- The lower end of a spring-driven trip solenoid: guides its armature, stops it when fired, closes the magnetic path to the can, and mounts the unit.
- Datum: the top of a steel deck 3 thick, with a 7.3 hole on the axis and two 3.4 holes 9 to each side.
- Can: its lower edge is at 8, with a seat 24 in diameter and 3 deep. The coil's bobbin bears at 11.
- Armature: 11.9 in diameter, lower face at 8.5 when set. It fires 7 downward, pushed by 50 N falling to 19 N.
- A 4 mm push rod passes down through the deck.
- Screws come from below.
- Indoors. 3,000 a year.

One turned piece does all four jobs, which keeps guide, stop and seat on one axis.

A 12 mm bore guides the armature with 0.05 a side. That small gap also lets the flux cross into the nose. The bore ends at 1.5 above the deck, exactly 7 below the set armature, so its floor is the stop. The spring's energy there is about 34 N x 7 mm = 0.24 J.

The top 3 mm is 24.04 across, a press fit in the can's seat, and its face carries the bobbin. Below that the body is 23.5. A 7 mm spigot, 3 long, centres the unit in the deck, and a 4.2 hole passes the rod.

Two blind M3 threads, 5 deep, lie in the wall beside the bore, so no screw can reach the armature. Free-cutting steel is magnetic enough and turns cleanly; it is zinc plated.

The model, in OpenSCAD:

```openscad
// Actuator nose. Guides the armature, leads the flux out of it, and stops it when fired.

$fn = 96;

eps = 0.01;

SIDES = [1, -1];
PLAY = 0.2;
PRESS = 0.02;  // interference in the can's seat, a side
PITCH = 0.5;  // of an M3 thread
RUN_OUT = 2.5;  // pitches of plain hole under a thread
SHEET = 3;
STROKE = 7;
CAN_SEAT = 24;
END_T = 3;
SPIGOT_D = 7;
ACTUATOR_SCREWS = [for (s = SIDES) [0, s * 9]];
ARMATURE_D = 12;
PLUNGER_D = 4;
ACTUATOR_BOBBIN = [11, 32];
ACTUATOR_ARMATURE = [8.5, 22];

top = ACTUATOR_BOBBIN[0];
edge = 0.3;

// A blind tapped hole, upwards from z = 0.
module tapped(d, depth) {
    translate([0, 0, -eps]) {
        cylinder(d = d, h = depth + eps);
        cylinder(d = d - PITCH, h = depth + RUN_OUT * PITCH + eps);  // the tap drill
    }
}

// The turned body, with its two end edges broken.
module body() {
    bore = (PLUNGER_D + PLAY) / 2;
    spigot = SPIGOT_D / 2;
    barrel = (CAN_SEAT - 0.5) / 2;
    seat = (CAN_SEAT + 2 * PRESS) / 2;

    rotate_extrude()
        polygon([
            [bore, -SHEET],
            [spigot - edge, -SHEET],
            [spigot, -SHEET + edge],
            [spigot, 0],
            [barrel, 0],
            [barrel, top - END_T],
            [seat, top - END_T],
            [seat, top - edge],
            [seat - edge, top],
            [bore, top]
        ]);
}

difference() {
    body();

    // armature bore
    translate([0, 0, ACTUATOR_ARMATURE[0] - STROKE])
        cylinder(d = ARMATURE_D, h = top - ACTUATOR_ARMATURE[0] + STROKE + eps);

    for (at = ACTUATOR_SCREWS)
        translate(at)
            tapped(3, 5);
}
```
